Where the wooden handle of a pair of hedge shears meets its steel arm, the tang levers in the wood with 41 N m and tends to split it, so the wood needs a hoop. Taking the end of the steel shank as datum, the shank is 17 mm wide there, and the tang that leaves it is 14.1 mm round with two flats 13 mm apart, forged to 0.5 mm either way; the wooden spigot round it starts at 1.5 mm with a 4.25 mm corner radius and widens by 3.5° per side to 26.5 mm at 20 mm, where a 29.5 mm shoulder begins. The hoop must stay on if the wood dries, and stand rain; there are two per tool, or 40,000 a year.

A closed cup does more than a ring: its floor is caught behind the shank even if the wood shrinks. At 40,000 a year a drawing tool pays, so the cup is drawn from 0.8 mm DC01 strip and nickel plated against rain.

The wall opens by 3.5° per side toward the mouth, which follows the spigot and lets the punch out. It is 0.1 mm tight on the wood. The 5 mm nose radius is six times the wall, gentle enough for the draw.

The hole is pierced after drawing, so that it keeps its shape. At 14.8 × 13.6 mm it is just larger than the fullest tang, 14.6 × 13.5 mm, yet the 17 mm shank cannot go through. The mouth is 28 mm outside, a little below the wooden shoulder, so no steel rim faces the hand.

CAD program (CadQuery, mm):

```python
"""Ferrule."""

from math import radians, tan
import cadquery as cq

FERRULE_D, FERRULE_L, FERRULE_TAPER, FERRULE_R = 28, 20, 3.5, 5
FERRULE_T = 0.8
SLOT_L, SLOT_W, SLOT_R = 14.8, 13.6, 5.5  # in the ferrule, for the tang


def cup(inside, start, end=FERRULE_L):
    """A cone with a round nose, that far inside the ferrule's skin."""
    nose, mouth = ((FERRULE_D / 2 - inside - (FERRULE_L - z) * tan(radians(FERRULE_TAPER)), z) for z in (start, end))
    return (
        cq.Workplane("XZ")
        .polyline([(0, start), nose, mouth, (0, end)])
        .close()
        .revolve(360, (0, 0, 0), (0, 1, 0))
        .faces("<Z")
        .edges()
        .fillet(FERRULE_R - inside)
    )


slot = (
    cq.Workplane("XY")
    .box(SLOT_W, SLOT_L, FERRULE_R, centered=(True, True, False))
    .edges("|Z")
    .fillet(SLOT_R)
)
ferrule = cup(0, 0).cut(cup(FERRULE_T, FERRULE_T)).cut(slot)

result = ferrule
```
